We need the centre support of a stamping die's lower half, 12 a year. It stands between the clamping plate and the lower shoe, which are 120 mm apart, and supports the shoe over its full 476 mm front to back. Two outer bars already locate the plates with dowels.

Measure from the bar's centre, x to the right. Each plate has M10 screws 189 mm to front and rear, which reach 15 mm into the bar. Two openings in the shoe drop flat trim slugs right above it. They run from x = -53 to 7, and from 31 to 67 mm in front of and behind the centre. These slugs must end up in the tray on the left. Another slug opening starts at x = 30.5 and must stay clear.

The closed press loads all three bars with 174 kN together. Slugs arrive oily, up to 60 strokes a minute.

About half of each trim opening lies over this bar, so a plain block would catch the slugs and they would pile up into the die. I cut a 45 degree ramp into its upper left edge. It starts at x = 10, 3 mm beyond the openings, and comes out of the left face 32.5 mm below the top. It is 144 mm long, 5 mm more than the openings at each end.

Beside the ramp a strip of the top 12.5 mm wide still touches the shoe, and beyond its ends the full 45 mm. With the whole press force on this bar alone, the mean pressure is 174,000 / (45 x 476 - 32.5 x 144) = 10 MPa, so mild steel S235 will do.

The bar is sawn, milled and tapped, then ground to 120 mm in one set with the outer bars, so that all three carry. It has no dowels, because the outer bars locate the plates.

The model, in FreeCAD:

```python
"""Middle parallel."""

import FreeCAD as App
import Part
from FreeCAD import Vector


def pairs(*spots):
    """Each spot, and its twin across y = 0, the middle of the bar's length."""
    return [(x, side * y) for x, y in spots for side in (-1, 1)]


PITCH_OF = {6: 1, 8: 1.25, 10: 1.5, 12: 1.75}
CORE = {6: 5, 8: 6.8, 10: 8.5, 12: 10.2}
THREAD = 22  # depth of tapped holes
LOWER_W = 476
PARALLEL_H = 120
PARALLEL_W = 45
RAMP_X, RAMP_W = 10, 144  # a 45 degree ramp in the middle parallel sheds the trim slugs to the left
MIDDLE_SCREW = 189


def holes(part, spots, d, z, depth):
    """Upright holes from level z: upward, or downward if the depth is negative."""
    return part.cut([Part.makeCylinder(d / 2, abs(depth), Vector(x, y, z), Vector(0, 0, depth))
                     for x, y in spots])


def tapped(part, spots, m, z, depth):
    """Blind threads, drilled three pitches deeper."""
    part = holes(part, spots, m, z, depth)
    return holes(part, spots, CORE[m], z, depth + 3 * PITCH_OF[m] * depth / abs(depth))


def parallel(screw):
    part = Part.makeBox(PARALLEL_W, LOWER_W, PARALLEL_H, Vector(-PARALLEL_W / 2, -LOWER_W / 2, 0))
    for z, way in zip((0, PARALLEL_H), (1, -1)):
        part = tapped(part, pairs((0, screw)), 10, z, way * THREAD)
    return part


side = -PARALLEL_W / 2
profile = Part.makePolygon([
    Vector(side, -RAMP_W / 2, PARALLEL_H - RAMP_X + side),
    Vector(RAMP_X, -RAMP_W / 2, PARALLEL_H),
    Vector(side, -RAMP_W / 2, PARALLEL_H),
    Vector(side, -RAMP_W / 2, PARALLEL_H - RAMP_X + side),
])
ramp = Part.Face(profile).extrude(Vector(0, RAMP_W, 0))

result = parallel(MIDDLE_SCREW).cut(ramp).removeSplitter()
Part.show(result)
```
